- Job: closes the strip between a leg and the rear panel of an electrics box. It backs the panel's foam seal and lets a cable conduit out.
- Datum: the leg's inner face and the top of the floor rail. The roof rail is 278.2 mm above.
- Seal: runs 3.5 to 9.9 mm from the leg. In the lower corner it turns inward round a notch in the panel, out to 49.9 mm from the leg.
- Backing strips along floor and roof start 62 mm from the leg.
- Panel screws: M5, 18 mm from the leg, at heights of 67.4 and 250.4 mm. Their weld nuts have 6.8 mm pilots.
- Conduit: centre 22.7 mm from the leg and 22.4 mm up. Its grommet fits a 30 mm hole in 3 mm plate.
- Rain outside, 120 a year.

This is a flat part with holes in exact places, so it is laser cut from 3.04 mm S235 sheet. That thickness suits the grommet's groove and is stiff enough to back foam.

The plate is 62 mm wide, to meet the strips along floor and roof. That leaves 12 mm beyond the seal where it runs round the notch. It fills the full 278.2 mm between the rails, so it can be welded all round and leave no gap for rain.

Two 7 mm holes centre the weld nuts by their pilots. The nuts sit on the outer face, and the panel is screwed down onto them, so their height sets how far the foam is squeezed.

The 30 mm conduit hole lies inside the notch, outside the sealed area of the panel. It leaves 7 mm of plate below it. Painting follows welding.

The part in FreeCAD (millimetres):

```python
"""Rear side stop. Like the front one, with a hole for a conduit's grommet"""

import FreeCAD as App
import Part
from FreeCAD import Vector

INCH = 25.4
TUBE_H = 2.375 * INCH
RAIL_H = 1.875 * INCH
PANEL_T = 1.52
SKIN_T = 3.04
HEIGHT = 1960
BOX_W = 2000
BOX_Z = 1585
FRAME_TOP = HEIGHT - PANEL_T
FLOOR_Z = BOX_Z + RAIL_H
INSIDE_Y = BOX_W / 2 - TUBE_H
END_TOP = FRAME_TOP - RAIL_H
END_H = END_TOP - FLOOR_Z
PANEL_SCREW_EDGE = 18
PANEL_SCREW_Z = (1700, 1883)
PANEL_NUT_HOLE = 7
SIDE_STOP_W = 62
CONDUIT_EXIT = (BOX_W / 2 - 83, 1655)
GROMMET_HOLE = 30


def make_front_side_stop():
    """Backs the front panel's seal beside a leg, and carries two weld nuts"""
    stop = Part.makeBox(SIDE_STOP_W, END_H, SKIN_T, Vector(0, 0, -SKIN_T / 2))
    for z in PANEL_SCREW_Z:
        stop = stop.cut(
            Part.makeCylinder(
                PANEL_NUT_HOLE / 2,
                2 * SKIN_T,
                Vector(PANEL_SCREW_EDGE, z - FLOOR_Z, -SKIN_T),
            )
        )
    return stop


stop = make_front_side_stop()
stop = stop.cut(
    Part.makeCylinder(
        GROMMET_HOLE / 2,
        2 * SKIN_T,
        Vector(INSIDE_Y - CONDUIT_EXIT[0], CONDUIT_EXIT[1] - FLOOR_Z, -SKIN_T),
    )
)

result = stop
Part.show(result)
```
